Two linear ball bushes share one long bore in a sprung wheel mounting, and something has to keep them apart.
- Bore: 32 mm, in aluminium.
- Bushes: 32 mm outside, 45 mm long, with wiper seals at their ends. The facing ends must stay 48 mm apart.
- A 20 mm shaft slides through the middle and must never be touched, nor may the wipers be.
- Axial push: under 50 N, from friction.
- It is dropped in by hand between the bushes and must come out again when they are changed.
- Greasy, sheltered, -10 to 35 °C. 400 a year.

A plain loose tube, 48 mm long, is all this takes. It is turned from 6061-T6, like the metal round it, so heat doesn't change the fit.

The outside is 31.8 mm: 0.2 mm of play in the bore lets it drop in and fall out. The inside is 28 mm, which leaves 4 mm all round the shaft and keeps the tube on the bushes' outer shells, away from the wipers.

The wall is 1.9 mm. Chamfers of 0.5 mm on all edges stop burrs from scoring the bore, and still leave a flat ring 0.9 mm wide at each end. That is about 85 mm², so 50 N is only 0.6 MPa.

The part in FreeCAD (millimetres):

```python
"""Guide spacer."""

import FreeCAD as App
import Part
from FreeCAD import Vector

LEAD_IN = 0.5
BALL_BUSH_D = 32
GUIDE_SPACER = (28, 48)

r_in = GUIDE_SPACER[0] / 2
r_out = (BALL_BUSH_D - 0.2) / 2
length = GUIDE_SPACER[1]

# Half the section, with a lead-in on every corner
half = Part.makePolygon([
    Vector(r_in + LEAD_IN, 0, 0),
    Vector(r_in, 0, LEAD_IN),
    Vector(r_in, 0, length - LEAD_IN),
    Vector(r_in + LEAD_IN, 0, length),
    Vector(r_out - LEAD_IN, 0, length),
    Vector(r_out, 0, length - LEAD_IN),
    Vector(r_out, 0, LEAD_IN),
    Vector(r_out - LEAD_IN, 0, 0),
    Vector(r_in + LEAD_IN, 0, 0),
])
spacer = Part.Face(half).revolve(Vector(0, 0, 0), Vector(0, 0, 1), 360)

result = spacer
Part.show(result)
```
